This is the screw inside a hand-worked lifting strut. Heights are from its thrust face, positive upward.

- Below: a plain 6 H7 bore, 19 mm deep. A plastic washer with a 6.2 mm bore takes the thrust at 0. At −14 a fixed screw with a 2 mm dog reaches to 2.1 mm from the axis, to keep the spindle in.
- From +6 to +13: a hand wheel with an 8 H7 bore, slid on from below. Its screw has a 2.5 mm dog, 2 mm long, at +9.5.
- Above: an M8 × 1.25 nut with its mouth at +31.5 at mid travel, moving 5 mm each way. It is tapped 22 mm deep, then bored 6.8 mm. A stop screw 24.5 mm from its mouth has a 2.5 mm dog ending 2.2 mm from the axis; it must end the travel both ways.
- Stay below +66, where a pivot drum comes down.

Thrust reaches 620 N. Students may twist the wheel against a stop with 1 N m. Yearly need: 200.

The stop is the hard case. Twisting with 1 N m puts about 1,100 N on the stop screw, 2.7 mm off the axis. The stop runs in a waist 4 mm in diameter, which sees 1,100 × 2.7/6.3 + 1,100/12.6 = 560 MPa. I therefore turn the spindle from 42CrMo4, quenched and tempered, which yields at about 750 MPa.

The waist is 12.5 mm long: 10 mm of travel plus the 2.5 mm dog. The tip around it is 6.5 mm, so it passes the nut's 6.8 mm bore, and it ends at +64.25.

The thread runs from +24 to +46.5, which keeps over 9 mm fully engaged at full lift. Below it the shank is 7.92 mm, so the wheel still slides on after plating. A 2.6 mm hole takes the wheel's dog.

The journal is 5.95 mm in diameter and 18 mm long. Its groove, 3.8 mm in diameter and 2.65 mm wide, clears the keeper's dog. The step up to the shank is the thrust shoulder.

The model, in FreeCAD:

```python
"""Spindle. From the foot: journal with keeper groove, thrust shoulder, wheel seat, M8 thread, tip with the stop's waist.

z = 0 is the axis of the strut's lower pivot; the thrust face, from which the brief measures, is at z = 40.
"""

import math
import FreeCAD as App
import Part
from FreeCAD import Vector

M8 = 8
M8_PITCH = 1.25
LONG_DOG_D = 2.5
DRILL_POINT = 118
EDGE = 0.3  # broken edges and lead-ins
LEAD = 0.5  # lead-in at the thread's lower end
RUNNING = 0.05  # play of a shaft in its reamed bore
CLEVIS_PIN = 15.5  # from the nut's upper shoulder to the axis of the pivot drum above it
STRUT_MID, LIFT_TRAVEL = 122, 10
LOWER_MOUTH = 40
JOURNAL_D = 6
SPINDLE_FOOT = 22
KEEPER_AT, KEEPER_GROOVE_D, KEEPER_GROOVE_W = 26, 3.8, 2.65  # a dog screw keeps the journal in its barrel
SPINDLE_D = M8 - 0.03
SHANK_D = M8 - 0.08  # below the thread: the wheel slides over it once it is plated and lacquered
WHEEL_T = 7
WHEEL_AT = 46
DRIVE_HOLE_D, DRIVE_HOLE_L = 2.6, 2.5  # in the spindle, for the dog of the wheel's screw
UPPER_L = 35
ENGAGED = 10
STOP_AT = 24.5
TIP_D, WAIST_D, COLLAR_L = 6.5, 4, 2  # the stop screw runs in a waist of the spindle's tip
UPPER_MOUTH = STRUT_MID - CLEVIS_PIN - UPPER_L
THREAD_FROM, THREAD_TO = UPPER_MOUTH - LIFT_TRAVEL / 2 - 2 * M8_PITCH, UPPER_MOUTH + ENGAGED + LIFT_TRAVEL / 2
WAIST_FROM, WAIST_TO = (UPPER_MOUTH + STOP_AT + end * (LIFT_TRAVEL + LONG_DOG_D) / 2 for end in (-1, 1))
SPINDLE_TOP = WAIST_TO + COLLAR_L


def half_section(*points):
    """The half section (radius, height) of a turned piece."""
    corners = [Vector(radius, 0, height) for radius, height in points]
    return Part.Face(Part.makePolygon(corners + corners[:1]))


def drilled(d, depth):
    """A blind hole from z = 0 downward, with the drill's point; it runs out 1 mm above z = 0."""
    point = d / 2 / math.tan(math.radians(DRILL_POINT / 2))
    section = half_section((0, 1), (d / 2, 1), (d / 2, -depth), (0, -depth - point))
    return section.revolve(Vector(0, 0, 0), Vector(0, 0, 1), 360)


r, s, j, k, t, w = (d / 2 for d in (SPINDLE_D, SHANK_D, JOURNAL_D - RUNNING, KEEPER_GROOVE_D, TIP_D, WAIST_D))
low, high = KEEPER_AT - KEEPER_GROOVE_W / 2, KEEPER_AT + KEEPER_GROOVE_W / 2
spindle = half_section(
    (0, SPINDLE_FOOT), (j - EDGE, SPINDLE_FOOT), (j, SPINDLE_FOOT + EDGE),
    (j, low), (k, low), (k, high), (j, high),
    (j, LOWER_MOUTH), (s, LOWER_MOUTH), (s, THREAD_FROM - LEAD), (r, THREAD_FROM), (r, THREAD_TO - (r - t)), (t, THREAD_TO),
    (t, WAIST_FROM), (w, WAIST_FROM), (w, WAIST_TO), (t, WAIST_TO),
    (t, SPINDLE_TOP - EDGE), (t - EDGE, SPINDLE_TOP), (0, SPINDLE_TOP),
).revolve(Vector(0, 0, 0), Vector(0, 0, 1), 360)

drive_hole = drilled(DRIVE_HOLE_D, DRIVE_HOLE_L)
drive_hole.Placement = App.Placement(Vector(0, s, WHEEL_AT + WHEEL_T / 2), App.Rotation(Vector(1, 0, 0), -90))

result = spindle.cut(drive_hole)
Part.show(result)
```
